Background: the moving jaw of a toy vise slides along its screw, outside a fixed jaw. Heights and widths are from the screw's axis.
- The fixed gripping face is about 44 mm wide and runs from 16.5 to 35 mm up. From below up to the height of the screw's axis, the fixed jaw has a step that stands 3 mm further out than this face.
- Opening: 0 to 25 mm.
- The fixed jaw, 16.5 mm thick, has two windows for guidance, 20.8 mm high, from 10.6 to 19.6 mm to each side at their back.
- Behind it sits the nut, 26.4 mm wide, which the jaw may use as its end stop. The back of its flange lies 19.3 mm behind the fixed gripping face. The nut goes in from below, after the jaw and before the screw.
- Screw: a 26 mm flange pushes the jaw from outside. A 16.3 mm collar, 17.45 mm further in, must draw it back; the neck between them narrows to 13.4 mm. The screw enters from outside after the jaw is in place.
- The child's full force is 230 N, on work anywhere on the gripping face.
- Round bars should not roll out.

The work sits above the screw, so the jaw wants to tilt: 230 N x 26 mm = 6 N m, or 8 N m at the top edge. Two channel-shaped guides, 20.4 mm high, take this in the windows. Their joint section modulus is about 727 mm³, which gives 8 to 11 MPa in plain bending. The corners see more, so I choose ABS with a yield near 42 MPa.

The body is a hollow shell, 44 x 46 x 22 mm. Its outer wall is 3.1 mm thick, because it carries the flange's push across to the guides. Ribs make the gripping face, and a notch 26 mm wide and 4 mm deep holds round bars.

Hooks at the guides' ends meet the nut at full opening. Six claws round the eye spring over the screw's collar and catch it by 1.2 mm. The pull then presses them end on and doesn't bend them. A slide from below frees the hooks in the mould.

CAD program (build123d, mm):

```python
"""Jaw."""

import math
from functools import cache
from build123d import *

RIB = 1.4
DRAFT, BORE_DRAFT = 1, 0.6
THREAD_D = 16
THREAD_PLAY = 0.7
HOLE_D = THREAD_D + THREAD_PLAY
NUT_T = 3
BENCH_WALL = 2.4
VISE_TRAVEL = 24
JAW_W, JAW_T, JAW_TOP, JAW_LOW, JAW_R = 44, 22, 35, -11, 2.5  # heights from the screw's axis
JAW_Y, RELIEF_Z, RELIEF_T = -145, 16.5, 8
JAW_WALL = 3.1  # the outer wall carries the flange's push across to the guides
NOTCH_W, NOTCH_DEPTH = 26, 4
JAW_RIBS = (-15.2, -5, 5, 15.2)
GUIDE_IN, GUIDE_OUT, GUIDE_H, GUIDE_WEB, GUIDE_FLANGE = 13.5, 19.6, 20.4, 3.2, 3.4  # channels, at the gripping face
GUIDE_TAIL = 12
HOOK_H, HOOK_L, GUIDE_ROOT = 2.7, 2, 1.4
KNEE_L = 17.5
KNEE_R = 4.5
VISE_NUT_Y = -105.6
CLAWS, CLAW_T, CLAW_GAP, CLAW_END, CLAW_CATCH = 6, 1.6, 1.6, 17.2, 1.2
COLLAR_D = 16.3
HOOK_Y = VISE_NUT_Y + NUT_T + VISE_TRAVEL - JAW_Y  # on the jaw; at full opening the hooks meet the nut's flange
GUIDE_L = HOOK_Y + GUIDE_TAIL


def tan(degrees):
    return math.tan(math.radians(degrees))


def end_edges(part, axis, which=-1):
    """The outline of the last (or first) face along an axis."""
    return part.faces().sort_by(axis)[which].outer_wire().edges()


def turned(*profile):
    """A solid about Z through points (r, z), closed along the axis."""
    with BuildPart() as solid:
        with BuildSketch(Plane.YZ):
            Polygon((0, profile[0][1]), *profile, (0, profile[-1][1]), align=None)
        revolve(axis=Axis.Z)
    return solid.part


def notch_sketch(face_y, way, inset=0.0):
    """The shallow round notch in a jaw whose gripping face lies at face_y and looks along way."""
    radius = NOTCH_W**2 / (8 * NOTCH_DEPTH) + NOTCH_DEPTH / 2
    with BuildSketch() as notch:
        with Locations((0, face_y + way * (radius - NOTCH_DEPTH))):
            Circle(radius + inset)
    return notch.sketch


@cache
def jaw_body(inset=0.0):
    """The moving jaw about its screw's axis, from its outer face (y = 0) to its gripping face, or the room in it."""
    with BuildPart() as body:
        with BuildSketch(Plane.XZ.offset(-JAW_T)):
            with Locations((0, (JAW_TOP + JAW_LOW) / 2)):
                RectangleRounded(JAW_W - 2 * inset, JAW_TOP - JAW_LOW - 2 * inset, max(JAW_R + 0.6 - inset, 1.2))
        extrude(amount=JAW_T - JAW_WALL * inset / BENCH_WALL, taper=DRAFT)
        fillet(end_edges(body, Axis.Y, 0), max(JAW_R - inset, 0.6))
    return body.part


def between_guides(depth):
    """What a slide draws out from below: the room between the guides, from the jaw's wall to the hooks"""
    with BuildPart() as room:
        with BuildSketch(Plane.XY.offset(GUIDE_H / 2 + 0.5)):  # the wall thickens toward each guide
            half = ((GUIDE_IN - GUIDE_ROOT, JAW_WALL), (GUIDE_IN, JAW_WALL + GUIDE_ROOT), (GUIDE_IN, HOOK_Y))
            Polygon(*half, *[(-x, y) for x, y in reversed(half)], align=None)
        extrude(amount=-depth, taper=-BORE_DRAFT)
    return room.part


def jaw_guide():
    """A channel that takes the jaw's tilt, with a knee up to the gripping face
    and a hook that ends the travel"""
    slope, start, top = tan(BORE_DRAFT), BENCH_WALL - 0.6, GUIDE_H / 2
    hook, web = GUIDE_IN - HOOK_H, GUIDE_IN + GUIDE_WEB
    first, last = (JAW_T - start) * slope, (JAW_T - GUIDE_L) * slope
    with BuildPart() as knee:
        with BuildSketch(Plane.YZ) as side:
            Polygon((start, top - 1), (JAW_T + 1, top - 1), (JAW_T + 1, top - slope), (KNEE_L, top + (JAW_T - KNEE_L) * slope),
                    (KNEE_L, RELIEF_Z + 1), (start, RELIEF_Z + 1), align=None)
            fillet(side.vertices().sort_by_distance((KNEE_L, top, 0))[0], KNEE_R)
        extrude(amount=JAW_W)
        with BuildSketch(Plane.XZ):
            with Locations((GUIDE_IN - 0.4, 0)):
                Rectangle(GUIDE_WEB + 1, 2 * JAW_TOP, align=(Align.MIN, Align.CENTER))
        extrude(amount=-JAW_T - 1, taper=BORE_DRAFT, mode=Mode.INTERSECT)
    with BuildPart() as guide:
        with BuildSketch(Plane.XY.offset(-top)):
            Polygon((GUIDE_OUT + first, start), (GUIDE_OUT + last, GUIDE_L), (GUIDE_IN + 0.5, GUIDE_L), (GUIDE_IN, HOOK_Y + HOOK_L + HOOK_H),
                    (hook, HOOK_Y + HOOK_L), (hook, start), align=None)
        extrude(amount=GUIDE_H + 1)
        with BuildSketch(Plane.YZ):
            Polygon((start, -top), (GUIDE_L - 1.5, -top), (GUIDE_L, 1 - top), (GUIDE_L, top + last - 1), (GUIDE_L - 1.5, top + last + 1.5 * slope),
                    (start, top + first), align=None)
        extrude(amount=JAW_W, mode=Mode.INTERSECT)
        with BuildSketch(Plane.XZ.offset(-GUIDE_L)):
            with Locations((web + last, 0)):
                RectangleRounded(JAW_W, GUIDE_H - 2 * GUIDE_FLANGE - 2 * last, 1.5, align=(Align.MIN, Align.CENTER))
        extrude(amount=GUIDE_L, taper=BORE_DRAFT, mode=Mode.SUBTRACT)
        add(knee.part)
    return guide.part


def claw_bore():
    """The jaw's eye, which narrows to the claws' tips, as (radius, y)."""
    tip = COLLAR_D / 2 - CLAW_CATCH
    return (HOLE_D / 2 + 0.05, -1), (HOLE_D / 2, JAW_WALL), (tip, CLAW_END)


def claw_gaps():
    """The slits between the claws, which widen toward their tips."""
    with BuildPart() as gaps:
        with BuildSketch(Plane.XY.offset(JAW_WALL)):
            with PolarLocations(HOLE_D / 2, CLAWS):
                Rectangle(4 * CLAW_T - 0.5, CLAW_GAP)
        extrude(amount=CLAW_END, taper=-BORE_DRAFT)
    return Rot(-90, 0, 0) * gaps.part


_, root, tip = claw_bore()
with BuildPart() as claws:  # they spring over the screw's collar, and its pull then presses them end on
    add(Rot(-90, 0, 0) * turned((root[0] + CLAW_T + 0.1, 1), (tip[0] + CLAW_T, tip[1])))
    add(claw_gaps(), mode=Mode.SUBTRACT)
guide = jaw_guide()
with BuildPart() as ribs:  # they make the gripping face
    root = Plane.XZ.offset(-BENCH_WALL / 2)
    with BuildSketch(root):
        with Locations((0, RELIEF_Z + RIB / 2 + 0.3)):
            Rectangle(JAW_W - BENCH_WALL, RIB + 0.2)
    extrude(amount=BENCH_WALL / 2 - JAW_T, taper=BORE_DRAFT)
    with BuildSketch(root):
        with Locations(*[(x, (RELIEF_Z + JAW_TOP) / 2 - 0.3) for x in JAW_RIBS]):
            Rectangle(RIB + 0.2, JAW_TOP - RELIEF_Z - 2)
    extrude(amount=BENCH_WALL / 2 - JAW_T, taper=BORE_DRAFT)
with BuildPart() as jaw:
    add(jaw_body())
    add(jaw_body(BENCH_WALL), mode=Mode.SUBTRACT)
    add(ribs.part)
    with BuildSketch(Plane.XZ.offset(-JAW_T - 1)):  # the relief under the gripping face
        with Locations((0, RELIEF_Z - JAW_TOP)):
            Rectangle(2 * JAW_W, 2 * JAW_TOP)
    extrude(amount=RELIEF_T + 1, taper=DRAFT, mode=Mode.SUBTRACT)
    extrude(notch_sketch(JAW_T, 1), amount=2 * JAW_TOP, mode=Mode.SUBTRACT)
    add([guide, guide.mirror(Plane.YZ)])
    add(between_guides(JAW_TOP), mode=Mode.SUBTRACT)
    add(claws.part)
    add(Rot(-90, 0, 0) * turned(*claw_bore()), mode=Mode.SUBTRACT)

result = jaw.part
```
